- Carries test instruments on a rover's left side wall.
- Datum: wall's outer face, on its screw line, above the wheel suspension's pivot. x outward, y rearward, z up.
- Wall: M3 threads at y −47, 29, 67.
- Upright payload plate: inner face at x 77. It takes M3 screws from outside at z 25, y −15, 20.5, 56. Tips of M4 screws may come through at z 24, y −31, 1, 40, 72.
- Instruments stand at z 13. M3 screws from below at (28, −52), (60, −52), (57, 24), (57, 52); an M6 antenna stud at (34, 40); a 1.8 mm cable passes at (18, 32.5).
- Rear wheel: 100 mm radius, from x 23 outward; its axle can rise to y 181, z −46.
- Load 10 N, jolts of five times that.
- Spray, dust. Two a year.

Wall and payload plate offer two parallel upright faces and the instruments a level one at right angles to both, so one sheet with two bends joins them: a flange down the wall, a level top and a flange up behind the plate. Laser and press brake make it in 5052, which bends without cracking and stands spray.

The sheet is 2 mm thick and 144 mm long. With all 10 N at the outer edge the bend at the wall sees 10 × 77 / 96 mm³ = 8 MPa, and 40 MPa in a jolt.

It ends at y 82. There its underside stays about 14 mm from the raised rear wheel.

The plate's screws come from outside and leave no room for a spanner behind, so the outer flange has 4.2 mm holes for clinch nuts. Four 4.5 mm holes give the M4 tips room. A 6 mm hole takes a bush that keeps the cable off the cut edge.

CAD program (build123d, mm):

```python
"""Shelf. Origin: on its top, at the side wall, 13 above the brief's datum. The constants give x from the rover's middle and z from the ground."""

from build123d import *

BODY_X = 88
BEND_R = 2
WALL_RIBS_Z = (160, 192)
FLANK_GROMMET = (31, 214)
GEAR_T, SHELF_Z, SHELF_Y, SHELF_SCREWS_Y = 2, 205, (-62, 82), (-47, 29, 67)
PLATE_SCREWS = [(y, 217) for y in (-15, 20.5, 56)]
SHELF_BUSH_AT = (106, FLANK_GROMMET[0] + 1.5)
PLATE_X = 165
PLATE_HOLES_Y = (-31, 1, 40, 72)
PLATE_HOLES_Z = (216, 184)
STAND_NUTS = [(116, -52), (148, -52)]
ROD_ANTENNA_AT = (122, 40)
BOX_AT = (145, 38)
BOX_SCREW_Y = 14
CLEAR = {2: 2.4, 2.5: 2.9, 3: 3.4, 4: 4.5, 6: 6.6}  # ISO 273 clearance holes
X, Y, Z = Vector(1, 0, 0), Vector(0, 1, 0), Vector(0, 0, 1)
DOWN = (Align.CENTER, Align.CENTER, Align.MAX)


def facing(at, out, along=None):
    """A place whose z points out of the work, as a screw's does."""
    return Plane(at, x_dir=along, z_dir=out).location


def flank(side, x, y, z):
    """A place on the left (1) or right (-1) side: z outward, y up."""
    return facing((side * x, y, z), side * X, side * Y)


def holes(places, d, depth):
    """Holes that go in from each place, against its z."""
    with Locations(*places):
        Cylinder(d / 2, depth, align=DOWN, mode=Mode.SUBTRACT)


def outline(corners):
    """A sketch from corners (x, y) or (x, y, radius)."""
    with BuildSketch(mode=Mode.PRIVATE) as sketch:
        points = [c[:2] for c in corners]
        turning = sum(a[0] * b[1] - a[1] * b[0] for a, b in zip(points, points[1:] + points[:1]))
        Polygon(*(points if turning > 0 else points[::-1]), align=None)
        for x, y, radius in (c for c in corners if len(c) == 3):
            fillet(sketch.vertices().sort_by_distance((x, y, 0))[0], radius)
    return sketch.sketch


def bent_strip(path, t, r):
    """The section of a sheet along its middle line, with the inside radius r at each bend."""
    points = [Vector(*p) for p in path]
    ways = [(b - a).normalized() for a, b in zip(points, points[1:])]
    sides = []
    for side in (1, -1):
        sides.append([])
        for point, a, b in zip(points, [ways[0], *ways], [*ways, ways[-1]]):
            corner = point + Z.cross(a + b) * (side * t / 2 / (1 + a.dot(b)))
            turn = side * a.cross(b).Z
            sides[-1].append((corner.X, corner.Y) if abs(turn) < 1e-9 else (corner.X, corner.Y, r if turn > 0 else r + t))
    return outline(sides[0] + sides[1][::-1])


BOX_SCREWS = [(BOX_AT[0], BOX_AT[1] + s * BOX_SCREW_Y) for s in (1, -1)]

h, out = GEAR_T / 2, PLATE_X - BODY_X
top = lambda points: [(x - BODY_X, y) for x, y in points]
with BuildPart() as shelf:
    with BuildSketch(Plane.XZ.offset(-SHELF_Y[0])):
        add(bent_strip([(h, -20), (h, -h), (out - h, -h), (out - h, 19)], GEAR_T, BEND_R))
    extrude(amount=SHELF_Y[0] - SHELF_Y[1])
    holes([flank(1, GEAR_T, y, WALL_RIBS_Z[1] - SHELF_Z) for y in SHELF_SCREWS_Y], CLEAR[3], GEAR_T)
    holes([flank(1, out, y, PLATE_HOLES_Z[0] - SHELF_Z) for y in PLATE_HOLES_Y], CLEAR[4], GEAR_T)  # room for the tips of a payload's screws
    holes([flank(1, out, y, z - SHELF_Z) for y, z in PLATE_SCREWS], 4.2, GEAR_T)  # for clinch nuts
    holes(top([SHELF_BUSH_AT]), 6, GEAR_T)
    holes(top(STAND_NUTS + BOX_SCREWS), CLEAR[3], GEAR_T)
    holes(top([ROD_ANTENNA_AT]), CLEAR[6], GEAR_T)

result = shelf.part
```
